We need the uprights that carry the upper half of a 1.6 m show robot, four a year for one robot. Each stands on a level steel base plate and ends under a level top plate 676 mm higher. Measured from the robot's middle, its centre is 154 mm to the side at the foot and 78 mm at the head. Front to back it stays 114 mm from the middle. At the head, nothing may reach further than 100 mm sideways, because of the outer skin.

The front pair also holds an electronics panel on the faces toward the robot's middle, by M5 screws 158 and 558 mm above the base plate. Only the panel's side can be reached. A visitor pulling at the arm also twists the upper half. That puts up to 75 N sideways and 35 N front to back on the head of one upright and, with the weight above, 300 N along it. It's used indoors.

The feet stand wider than the heads, so the upright leans: 76 mm in 676, or 6.4 degrees. I saw it from 20 x 20 x 1.5 mm square tube in S235 and mitre both ends by that angle. They then sit flat on the two plates for welding.

With both ends fixed, the forces across the head bend it by 75 × 0.676 ÷ 2 = 25 Nm one way and 12 Nm the other. The section modulus is about 600 mm³, so the stress at a corner is about 62 MPa. The 300 N along it adds about 3 MPa. Strength doesn't ask for more tube, and the section leaves 12 mm to the skin's limit at the head.

The panel's screws can be reached from one side only, so they go into M5 blind rivet nuts. These need 7 mm holes, 159 and 561.5 mm along the leaning tube, drilled through both walls. All four uprights get them, so any one fits any corner.

CAD program (FreeCAD, mm):

```python
"""Post, drawn upright along its own axis. The origin is the middle of its foot, and y runs front to back.
In place it leans toward -x, the robot's middle. The heights below count from the floor; the base plate's top is at 302."""

import math
import FreeCAD as App
import Part
from FreeCAD import Vector

LIGHT, PLATE = 2, 3  # plates and brackets
BODY_RINGS = [(177, 269, 53, 434), (101, 139, 14, 983)]
CHASSIS_Z = 299
DECK_Z = CHASSIS_Z + PLATE
TUBE, TUBE_WALL, TUBE_R = 20, 1.5, 2.5
POST_FOOT_X = 154
POST_HEAD_X = 78
WAIST_Z = BODY_RINGS[1][3]
WAIST_PLATE_Z = WAIST_Z - LIGHT - PLATE
POST_RISE = WAIST_PLATE_Z - DECK_Z
POST_LEAN = math.degrees(math.atan2(POST_FOOT_X - POST_HEAD_X, POST_RISE))
POST_LENGTH = math.hypot(POST_FOOT_X - POST_HEAD_X, POST_RISE)
RIVET_NUT = (7, 12)
PANEL_BOLT_ZS = (460, 860)


def holes(shape, places, d, depth):
    """Round holes along y through the shape, centred at these places."""
    for place in places:
        start = place - Vector(0, depth / 2, 0)
        shape = shape.cut(Part.makeCylinder(d / 2, depth, start, Vector(0, 1, 0)))
    return shape


def block(wide, deep, z0, z1, radius):
    """An upright box with rounded corners."""
    box = Part.makeBox(wide, deep, z1 - z0, Vector(-wide / 2, -deep / 2, z0))
    upright = [e for e in box.Edges if e.BoundBox.ZLength > 1]
    return box.makeFillet(radius, upright)


def square_tube(z0, z1, side=TUBE, wall=TUBE_WALL, radius=TUBE_R):
    outside = block(side, side, z0, z1, radius)
    inside = block(side - 2 * wall, side - 2 * wall, z0, z1, radius - wall)
    return outside.cut(inside)


def leaning_tube(length, lean):
    """A square tube whose ends are level once it leans so far."""
    drop = TUBE * math.tan(math.radians(lean))
    outline = Part.makePolygon([
        Vector(-TUBE, -TUBE, drop),
        Vector(TUBE, -TUBE, -drop),
        Vector(TUBE, -TUBE, length - drop),
        Vector(-TUBE, -TUBE, length + drop),
        Vector(-TUBE, -TUBE, drop),
    ])
    between_ends = Part.Face(outline).extrude(Vector(0, 2 * TUBE, 0))
    return square_tube(-TUBE, length + TUBE).common(between_ends)


def post_holes():
    """The electronics panel's bolt holes along a post."""
    return [(z - DECK_Z) * POST_LENGTH / POST_RISE for z in PANEL_BOLT_ZS]


post = leaning_tube(POST_LENGTH, POST_LEAN)
post = holes(post, [Vector(0, 0, z) for z in post_holes()], RIVET_NUT[0], 2 * TUBE)

result = post
Part.show(result)
```
